- Sits on the swing motor's shaft of a robot arm and drives a large gear.
- Mating gear: module 2.5, 85 teeth, 20° straight teeth thinned by 0.1 mm, axis 130 mm away. Its face lies 40 to 60 mm below the motor's mounting face.
- Motor shaft: Ø22, 57 mm long from the mounting face, with a 6 mm key about 41 mm long. There is no access to the shaft's end once the motor is in.
- Room: Ø66, from 8 to 65 mm below the mounting face, open toward the gear.
- Torque 39 N m at peak, in both directions, at up to 3,000 rpm; greased.
- One per robot, 200 robots a year.

The centre distance leaves 2 x 130 / 2.5 - 85 = 19 teeth. At the 47.5 mm pitch circle the peak load is 39 / 0.02375 = 1,640 N, roughly 105 MPa of bending over the gear's 20 mm face. These teeth mesh 4.5 times as often as the gear's, so they are hobbed in 42CrMo4 and hardened.

The toothed part is 24 mm wide, 2 mm more than the gear at each end, so small height errors don't shorten the contact. A 40 mm hub carries the piece on to 50 mm in length and covers the whole key. The key stands 2.5 mm out of the shaft, so its pressure is 3,550 N / (2.5 x 41) = 35 MPa.

An M6 set screw in the hub, a quarter turn from the keyway, keeps the pinion from creeping along the shaft. About 6.5 mm of metal remains between keyway and tooth root. The bore is ground after hardening.

CAD program (CadQuery, mm):

```python
"""Pinion. z = 0 is its toothed end, 62 mm below the motor's mounting face; z rises toward the motor."""

import math
import cadquery as cq


def polar(length, angle):
    return (length * math.cos(math.radians(angle)), length * math.sin(math.radians(angle)))


LEAD_IN = 0.8
MOTOR_130 = dict(shaft=22, key=6)
MODULE = 2.5
PINION_TEETH = 19
BACKLASH = 0.1
PINION_WIDE = 24
PINION_HUB = 40
PINION_LONG = 50
PINION_SCREW_AT = 38


def gear_outline(teeth):
    """An involute spur gear of 20 degrees, with a tooth on +x."""
    pitch, pressure = MODULE * teeth / 2, math.radians(20)
    base, tip, root = pitch * math.cos(pressure), pitch + MODULE, pitch - 1.25 * MODULE
    involute = lambda r: math.tan(a := math.acos(min(1, base / r))) - a
    half = lambda r: math.degrees((math.pi * MODULE - BACKLASH * 2) / (4 * pitch) + involute(pitch) - involute(r))
    low = max(base, root)
    middle = (low + tip) / 2 - 0.3
    gear = cq.Workplane("XY").moveTo(*polar(low, -half(low)))
    for k in range(teeth):
        at, on = 360 * k / teeth, 360 * (k + 1) / teeth
        gear = (
            gear.threePointArc(polar(middle, at - half(middle)), polar(tip, at - half(tip)))
            .lineTo(*polar(tip, at + half(tip)))
            .threePointArc(polar(middle, at + half(middle)), polar(low, at + half(low)))
            .lineTo(*polar(root, at + half(low)))
            .lineTo(*polar(root, on - half(low)))
            .lineTo(*polar(low, on - half(low)))
        )
    return gear.close()


PINION_KEYWAY = MOTOR_130["shaft"] / 2 + 2.8
BORE_R = MOTOR_130["shaft"] / 2

hub = cq.Workplane("XY").circle(PINION_HUB / 2).extrude(PINION_LONG).faces(">Z").edges().chamfer(1)

bore = (
    cq.Workplane("XZ")
    .polyline([
        (0, 0),
        (BORE_R + 0.5, 0),
        (BORE_R, 0.5),
        (BORE_R, PINION_LONG - LEAD_IN),
        (BORE_R + LEAD_IN, PINION_LONG),
        (0, PINION_LONG),
    ])
    .close()
    .revolve(360, (0, 0, 0), (0, 1, 0))
)

keyway = cq.Workplane("XY", origin=(0, 0, -1)).box(
    PINION_KEYWAY, MOTOR_130["key"], PINION_LONG + 2, centered=(False, True, False)
)

# the set screw, toward +y
screw = cq.Workplane("XZ", origin=(0, 0, PINION_SCREW_AT)).circle(6 / 2).extrude(-PINION_HUB)

pinion = gear_outline(PINION_TEETH).extrude(PINION_WIDE).union(hub).cut(bore).cut(keyway).cut(screw)

result = pinion
```
